At a robot's elbow a cable sleeve and a welding cable swing with every move. This part holds both where the arm's other link never passes.

Datum: midway between two M6 threads, 36 mm apart along x, in a level pad on the elbow casting; y points away from the casting.

- The pad reaches from x = −30 to 30 and from y = −18 to 12. Behind it the raw casting steps up by nearly 4 mm.
- The casting's round barrel rises beside it, up to y = −26; from x = 24 on it is thicker and comes up to y = −22.
- Both clamps are centred at (98, 68), their screws in line along x. The sleeve's clamp hangs below, 57 × 24 mm, with two M5 screws 46 mm apart. The welding cable's sits above, 39 × 24 mm, with two M5 screws 28 mm apart.
- Allow 100 N of cable pull, up or down.
- Needed: 500 a year, for dusty indoor use.

The pad and both clamps can share one level, so a flat plate is enough: 6 mm S235, laser-cut, with no bend to hold to size.

From the pad it runs out diagonally and ends in a tongue 28 mm wide, which carries the 24 mm clamps. Its edge stays 5 mm clear of the step behind the pad, and 9 mm clear of the barrel's thicker end. The worst section runs through the nearer pad screw, 105 mm from the load, where 53 mm of width is left beside the hole: 10 500 / (53 × 6² / 6) = 33 MPa. The 6 mm are chosen for the threads as much as for that. M5 tapped through gets at least one diameter, with no nuts to hold while the cables are laid in.

The clamps lie back to back, one screwed from above and one from below. Their different pitches keep the holes 9 mm apart. Two 6.6 mm holes take the pad's screws. The plate is tumbled and powder-coated.

The model, in CadQuery:

```python
"""Elbow harness bracket. The brief's datum lies at (-122, 92, 0); x and y run the same way, and z = 0 is on the pad."""

import cadquery as cq

CLEAR = {6: 6.6}

SLEEVE_SADDLE_PITCH, WELDING_SADDLE_PITCH = 46, 28
SADDLE_T = 6
BOX_PAD_SCREWS = [(-140, 92), (-104, 92)]
SADDLE_3_AT = (-24, 160)
# corners (u, v, r) of the flat blank
ELBOW_BRACKET_FLAT = [(-152, 79, 6), (-86, 79, 8), (-48, 146, 12), (8, 146, 6), (8, 174, 6), (-76, 174, 20), (-152, 106, 10)]

# A flat blank on z = 0 with its cut-outs.
plate = cq.Workplane("XY").polyline([(u, v) for u, v, r in ELBOW_BRACKET_FLAT]).close().extrude(SADDLE_T)
for u, v, r in ELBOW_BRACKET_FLAT:
    plate = plate.edges(cq.selectors.NearestToPointSelector((u, v, SADDLE_T / 2))).fillet(r)

box_pad_holes = cq.Workplane("XY").pushPoints(BOX_PAD_SCREWS).circle(CLEAR[6] / 2).extrude(SADDLE_T)

# M5 clamp screws, two for each saddle
clamps = (
    cq.Workplane("XY", origin=(*SADDLE_3_AT, 0))
    .pushPoints([(side * pitch / 2, 0) for pitch in (SLEEVE_SADDLE_PITCH, WELDING_SADDLE_PITCH) for side in (-1, 1)])
    .circle(5 / 2)
    .extrude(SADDLE_T)
)

result = plate.cut(box_pad_holes).cut(clamps)
```
